A drone's camera, with its three stabilising motors, hangs below one small plate, which itself hangs on four rubber dampers. Datum: yaw axis at the plate's underside, y to the rear. The dampers sit at (±12, −6.8) and (±12, 13.7), with 3.4 mm necks that grip 1.3 mm. The yaw motor, 14 mm across, bolts up against the underside with two M1.6 x 3 screws at (±5, 0), threaded 1.9 mm deep, and its cables come up through a 3 mm shaft. The turning part below comes within 0.9 mm, and has a slot from 6 to 13 mm radius, reaching 3.1 mm below the datum and 38° to each side of the rear; yaw must end at ±30°. Posts 4.4 mm thick stand at (±17.5, −11.6). The load is about 45 g and 3 mN m. Yearly volume: 60,000.

The dampers fix the thickness at 1.3 mm, and any flex of the plate would shake the picture. PA6-GF30 keeps such a thin moulding stiff. At 1.3 mm the M1.6 x 3 screws also reach 1.7 mm into the motor's 1.9 mm thread.

The plate measures 31.2 x 27.7 mm, enough to surround the four 3.4 mm damper holes. Its corners have a 3.6 mm radius, which keeps it about 1.5 mm from the front posts, so that it can sway. A 3.6 mm hole in the middle passes the cables.

A single lug under the plate limits yaw. It spans 8° to each side of the rear, so in a slot of ±38° it allows ±30°. It starts at 7.6 mm radius, clear of the motor's edge, and hangs 2.7 mm down, 0.4 mm short of the slot's floor. The motor's 3 mN m presses on it with only about 0.35 N. The lug's flanks run to the axis, so they meet the slot's ends squarely.

CAD program (build123d, mm):

```python
"""Gimbal plate, in the aircraft's coordinates: the brief's datum lies at (0, YAW_Y, PLATE_Z)."""

import math
from build123d import *

CUT = Mode.SUBTRACT
SIDES = (1, -1)  # left, right
DRAFT = 0.6
LEAN = math.tan(math.radians(DRAFT))
YAW_Y = -85.7
POD_H = 6.8
POD_BOLTS = 5
YAW_SEAT = 40.3
YAW_LUG = 8
PLATE_Z = YAW_SEAT + POD_H
PLATE_T = 1.3
DAMPERS = [(s * 12, y) for y in (-92.5, -72) for s in SIDES]


def mirrored(half):
    """A whole outline from the corners of its right half."""
    return [*half, *[(-p[0], *p[1:]) for p in reversed(half)]]


def polar(r, angle):
    return r * math.cos(math.radians(angle)), r * math.sin(math.radians(angle))


def sector(r0, r1, start, end):
    """A lug or notch whose two flanks run to the axis."""
    return [polar(r0, start), polar(r1, start), polar(r1, end), polar(r0, end)]


def outline(points, inset=0.0):
    """A face through corners (x, y) or (x, y, radius), with its sides moved in by inset."""
    if sum(a[0] * b[1] - a[1] * b[0] for a, b in zip(points, [*points[1:], points[0]])) < 0:
        points = points[::-1]
    spots, corners = [Vector(*p[:2]) for p in points], []
    for k, p in enumerate(points):
        a, b = (spots[k] - spots[k - 1]).normalized(), (spots[(k + 1) % len(spots)] - spots[k]).normalized()
        inward = Vector(-a.Y - b.Y, a.X + b.X) / (1 + a.dot(b))
        corner, turn = spots[k] + inward * inset, math.atan2(a.cross(b).Z, a.dot(b))
        if len(p) > 2 and p[2]:
            r = max(p[2] - inset * math.copysign(1, turn), 0.2)
            reach = r * math.tan(abs(turn) / 2)
            corners.append((corner - a * reach, corner + (inward - inward.normalized()) * math.copysign(r, turn), corner + b * reach))
        else:
            corners.append((corner,))
    edges = []
    for here, after in zip(corners, [*corners[1:], corners[0]]):
        if len(here) > 1:
            edges.append(Edge.make_three_point_arc(*here))
        edges.append(Edge.make_line(here[-1], after[0]))
    return Face(Wire(edges))


def tiers(points, levels, mode=Mode.ADD, plane=Plane.XY):
    """A feature through one outline at several (height, inset): draft and chamfers."""
    loft([plane.offset(z) * outline(points, inset) for z, inset in levels], ruled=True, mode=mode)


def pad(points, root, tip, mode=Mode.ADD, plane=Plane.XY, inset=0.0):
    """A pad or pocket with draft, widest at its root or mouth."""
    tiers(points, [(root, inset), (tip, inset + abs(tip - root) * LEAN)], mode, plane)


POD_HOLES = [(POD_BOLTS, 0), (-POD_BOLTS, 0)]
YAW_AXIS = Plane((0, YAW_Y, 0))

with BuildPart() as plate:
    with BuildSketch(Plane.XY.offset(PLATE_Z)):
        add(outline(mirrored([(15.6, -96.1, 3.6), (15.6, -68.4, 3.6)])))
        with Locations(*DAMPERS):
            Circle(1.7, mode=CUT)
        with Locations((0, YAW_Y)):
            Circle(1.8, mode=CUT)
            with Locations(*POD_HOLES):
                Circle(0.9, mode=CUT)
    extrude(amount=PLATE_T)
    pad(sector(7.6, 9.4, 90 - YAW_LUG, 90 + YAW_LUG), PLATE_Z, PLATE_Z - 2.7, plane=YAW_AXIS)  # the yaw stop

result = plate.part
```
